A camera in a robot's tower must see the bottom shelf past the right side of the base. Its eye is 85 mm right of the centre line and 360 mm above the floor, and the view falls at up to 30 degrees, 100 mm wide at the eye and 140 mm at the base's side, 270 mm out. The base's 4 mm ABS cover has an opening for this, from 66 mm out to the side. Seen from the side it is 188 mm wide at 208 mm height, and 220 mm wide from 275 mm up through the deck. The insert closes that opening, flush with the cover. Below it, the frame and its screws stand 286 mm high out to 125 mm. Only 50 a year are wanted.

A pocket some 90 mm deep would stretch thin if it were formed in the cover's sheet, and at 50 a year a mould of its own is not worth making. So the insert is sintered in PA12 and painted like the cover.

The notch's floor runs nearly level at first, from 302 mm high near the tower to 296 mm at 150 mm out. Falling at 30 degrees from the start, it would come down on the frame's screws. Beyond 150 mm it falls at 30 degrees. Seen from the camera's eye, the lowest free line falls at about 35 degrees. The notch is 116 mm wide at the tower and about 160 mm at the side, and its walls lean outward as they rise.

The notch's own walls are about 3 to 4 mm thick. The outer skin stays 0.8 mm clear of the opening's edge all round. Behind it, a lap reaches 10 mm under the cover to take the adhesive.

CAD program (CadQuery, mm):

```python
"""Notch insert."""

import math
import cadquery as cq

BASE_X, BASE_WIDEST = 272, 50  # half width, y of the widest place
BASE_BOW, BASE_WALL = 1900, 4
SEAM = 0.8
BASE_SIDE = [(105, 0), (370, 11)]  # height, and how far the side stands in there
DECK_TOP, DECK_CREST, DECK_RADIUS, DECK_FALL, DECK_EDGE = 349, -172, 1100, 0.05, 26
WELL_X = 66
NOTCH = [(86, 58, 302), (150, 70, 296), (290, 82, 216)]  # x, half width and height of its floor
NOTCH_FLARE, NOTCH_LAP = 0.16, 10
INSERT_SEAM = [(94, 208), (110, 275)]  # y, z of the seam round the notch


def base_body(inset=0):
    """The right side of the base round the notch, or the room that lies inset under its skin."""
    (z1, d1), (z2, d2) = BASE_SIDE
    edge, core, half_turn = BASE_X - inset, WELL_X - 20, 7
    axis_x = BASE_X - BASE_BOW
    body = (
        cq.Workplane("XZ", origin=(axis_x, BASE_WIDEST, 0))
        .polyline([(core - axis_x, z1), (edge - d1 - axis_x, z1), (edge - d2 - axis_x, z2), (core - axis_x, z2)])
        .close()
        .revolve(2 * half_turn, (0, 0), (0, 1))
        .rotate((axis_x, BASE_WIDEST, 0), (axis_x, BASE_WIDEST, 1), -half_turn)
    )

    # the crowned deck falls towards the side
    radius = DECK_RADIUS - inset
    crown = [
        (DECK_CREST + radius * math.cos(math.radians(a)), DECK_TOP - DECK_RADIUS + radius * math.sin(math.radians(a)))
        for a in (60, 80, 100)
    ]
    sky = (
        cq.Workplane("YZ")
        .moveTo(*crown[0])
        .threePointArc(crown[1], crown[2])
        .lineTo(-400, 450)
        .lineTo(400, 450)
        .close()
        .val()
    )
    body = body.cut(cq.Workplane(obj=cq.Solid.extrudeLinear(sky, [], cq.Vector(310, 0, -310 * DECK_FALL))))
    return body.faces(">Z").edges(">X").fillet(DECK_EDGE - inset)


def notch_body(grow=0):
    """The lowest camera's line of sight through the right side of the base."""
    sections = []
    for x, half, floor in NOTCH:
        lean = (400 - floor) * NOTCH_FLARE
        points = [(-half - grow, floor - grow), (half + grow, floor - grow), (half + grow + lean, 400 - grow),
                  (-half - grow - lean, 400 - grow)]
        sections.append(cq.Wire.makePolygon([cq.Vector(x - grow, y, z) for y, z in points], close=True))
    return cq.Workplane(obj=cq.Solid.makeLoft(sections, True))


def insert_zone(grow=0):
    """The room inside the seam round the notch insert."""
    (low_y, low_z), (high_y, high_z) = INSERT_SEAM
    half = [(low_y + grow, low_z - grow), (high_y + grow, high_z), (high_y + grow, 360)]
    return (
        cq.Workplane("YZ", origin=(WELL_X, 0, 0))
        .polyline(half + [(-y, z) for y, z in half[::-1]])
        .close()
        .extrude(310 - WELL_X)
        .edges("|X")
        .edges("<Z")
        .fillet(12 + grow)
    )


result = (
    base_body()
    .intersect(insert_zone(-SEAM))
    .union(base_body(BASE_WALL + 0.15).intersect(insert_zone(NOTCH_LAP)))  # lap for the adhesive
    .cut(base_body(BASE_WALL + 2.5).cut(notch_body(3)))
    .cut(notch_body())
)
```
